A drone's pruning saw needs a flange that seats, centres and drives its blade; 20 a year. It sits on an 8 mm spindle, pressed by an M8 nut against the 12.5 mm inner ring of a bearing; that ring's face is the datum. A fixed guard plate, with a 14 mm hole for the spindle, ends 4.5 mm out; the heads of its three M3 screws, 5.7 mm across and 18.6 mm from the spindle's axis, end 6.15 mm out. The blade, 110 mm across with a 20 mm bore and 1.2 mm thick at the middle, must lie with its near face 11.5 mm out, and an outer flange bears on its far side between 27 and 35 mm diameter. It turns at 6,000 rpm with up to 0.55 N m. Users change blades in the field and must be able to hold it with a spanner that fits between guard and blade.

The blade must run flat and true, so this is a turned part with hub and bore cut first and the blade's seat then turned from the hub. 7075 keeps spinning mass low at the end of a long boom and resists bruising from the spanner.

A 12 mm hub, 8 mm long, passes through the guard's hole and presses only on the bearing's inner ring. The disc is 35 mm across, to match the outer flange's rim, and 3.5 mm thick, which leaves 3.5 mm of air to the guard and 1.85 mm to the heads of its screws, which reach under the disc's rim.

A 19.95 mm spigot centres the blade. It rises 1 mm, less than the blade's 1.2 mm, so the nut clamps the blade and not the spigot. No turning tool leaves a sharp corner where the spigot meets the blade's seat: a tool radius of 0.2 mm would hold the edge of the blade's bore about 0.1 mm off the seat, and the blade would not lie flat. So the seat has a groove round the spigot's foot, 0.5 mm wide and 0.3 mm deep, and the radius ends 0.1 mm below the seat. Two flats, 32 mm apart, are milled across the disc for a thin cone spanner.

The part in CadQuery (millimetres):

```python
"""Inner flange. Its origin lies in the face that bears on the blade; the spigot centres the blade's 20 mm bore, and a spanner holds the flats while the blade is changed."""

import cadquery as cq

BEARINGS = {"608": (8, 12.5, 22, 7), "686": (6, 8.2, 13, 5), "6801": (12, 14.9, 21, 5)}  # bore, inner ring, outside, width
ARBOR_HEAD = (12, 1.5)
FLANGE_D = 35
FLANGE_T = 3.5
FLANGE_HUB = 8
FLANGE_SPIGOT = (19.95, 1)
FLANGE_GROOVE = (0.5, 0.3)  # width and depth; it keeps the turning tool's radius below the blade's seat
FLANGE_FLATS = 32


def turned(*profile):
    """Revolves (diameter, z) corners about z."""
    return cq.Workplane("XZ").polyline([(d / 2, z) for d, z in profile]).close().revolve(360, (0, 0), (0, 1))


bore, hub, (spigot, rise), (groove, depth) = BEARINGS["608"][0], ARBOR_HEAD[0], FLANGE_SPIGOT, FLANGE_GROOVE
flange = turned((bore, -FLANGE_T - FLANGE_HUB), (hub, -FLANGE_T - FLANGE_HUB), (hub, -FLANGE_T), (FLANGE_D, -FLANGE_T), (FLANGE_D, 0),
                (spigot + 2 * groove, 0), (spigot + 2 * groove, -depth), (spigot, -depth), (spigot, rise), (bore, rise))
flats = (
    cq.Workplane("XY")
    .pushPoints([(0, side * (FLANGE_FLATS / 2 + FLANGE_D) / 2) for side in (-1, 1)])
    .rect(2 * FLANGE_D, FLANGE_D - FLANGE_FLATS / 2)
    .extrude(-FLANGE_T)
)

result = flange.cut(flats)
```
